When a digit of a mechanical hand bends at its knuckle, this small link passes the motion on to a rocker that curls the outer joints.

- It joins two parallel pins, 8.2 mm apart.
- First pin: 1.99 mm across, fixed in the palm in a slot 3.2 mm wide. The link swings 80° on it.
- Second pin: 2.02 mm across, fixed in a fork with a 3.2 mm gap. It swings 90° there.
- It is pushed, not pulled, as the digit closes: about 18 N in use and 130 N if the digit's outer joints jam and the motor stalls.
- Play at the pins shows at the fingertip, so each may have about 0.01 mm.
- Both pins are hardened steel and greased now and then.
- 100 a year.

Two close running fits on hard pins call for a bearing metal, so the link is phosphor bronze and runs on the pins without bushes. It is reamed and outlined in strip, then tumbled.

It is 3 mm thick, which leaves 0.1 mm on each side in both gaps. The eyes have a 1.85 mm radius. One hole is 2 mm and the other 2.03 mm, so each pin has 0.01 mm of play. Both are countersunk 0.2 mm on one side, where the pins enter.

The shank is 2.4 mm wide. In a jam it carries 130 / (2.4 × 3) = 18 MPa, and at 8.2 mm long it won't buckle. In use the eyes see 18 / (2 × 3) = 3 MPa.

The model, in build123d:

```python
"""Short link."""

from build123d import *

ADD = Mode.ADD
CUT = Mode.SUBTRACT
LEAD_IN = 0.3
ANCHOR = (0, -6.4)  # first pin, as (y, z) from the knuckle with the digit straight
ROCKER_IN = (-5.7, -0.5)  # second pin, likewise
PIN_HOLE = 2
DOWEL_HOLE = 2.03
LINK_EYE_R = 1.85
SHANK_R = 1.2
EYE_LEAD_IN = 0.2
EYE_W = 3
BLOCK = 16


def V(pair):
    return Vector(*pair)


def strap(*eyes, path, radius):
    """A link's side view: a shank along the path, and an eye at each pin."""
    with BuildSketch() as sketch:
        for a, b in zip(path, path[1:]):
            SlotCenterPoint((V(a) + V(b)) / 2, V(b), 2 * radius)
        with Locations(*map(V, eyes)):
            Circle(LINK_EYE_R)
    return sketch.sketch


def disc(at, radius):
    with BuildSketch() as sketch:
        with Locations(V(at)):
            Circle(radius)
    return sketch.sketch


def across(sketch, x0, x1, mode=ADD):
    """A side view (y, z) extruded from x0 to x1."""
    extrude(Plane.YZ.offset(x0) * sketch, x1 - x0, dir=(1, 0, 0), mode=mode)


def centred(sketch, width, mode=ADD):
    across(sketch, -width / 2, width / 2, mode)


def pin_holes(*places, mouth, d=PIN_HOLE, sides=(-1, 1), lead_in=LEAD_IN):
    """Holes along x, countersunk where they come out at x = mouth."""
    for at in places:
        centred(disc(at, d / 2), 2 * BLOCK, CUT)
        for side in sides:
            countersink((side * mouth, *tuple(at)[:2]), (-side, 0, 0), d, lead_in)


def link_eyes(*places, width, d=PIN_HOLE):
    """A link is countersunk on the side that its pins come from."""
    pin_holes(*places, mouth=width / 2, d=d, sides=(1,), lead_in=EYE_LEAD_IN)


def countersink(at, way, d, depth=LEAD_IN):
    over = 0.1
    with Locations(Plane(at, z_dir=way).offset(-over)):
        Cone(d / 2 + depth + over, d / 2, depth + over, align=(Align.CENTER, Align.CENTER, Align.MIN), mode=CUT)


SHORT_LINK = (V(ROCKER_IN) - V(ANCHOR)).length

eyes = [(0, 0), (0, SHORT_LINK)]
with BuildPart() as link:
    centred(strap(*eyes, path=eyes, radius=SHANK_R), EYE_W)
    link_eyes(eyes[0], width=EYE_W)
    link_eyes(eyes[1], width=EYE_W, d=DOWEL_HOLE)

result = link.part
```
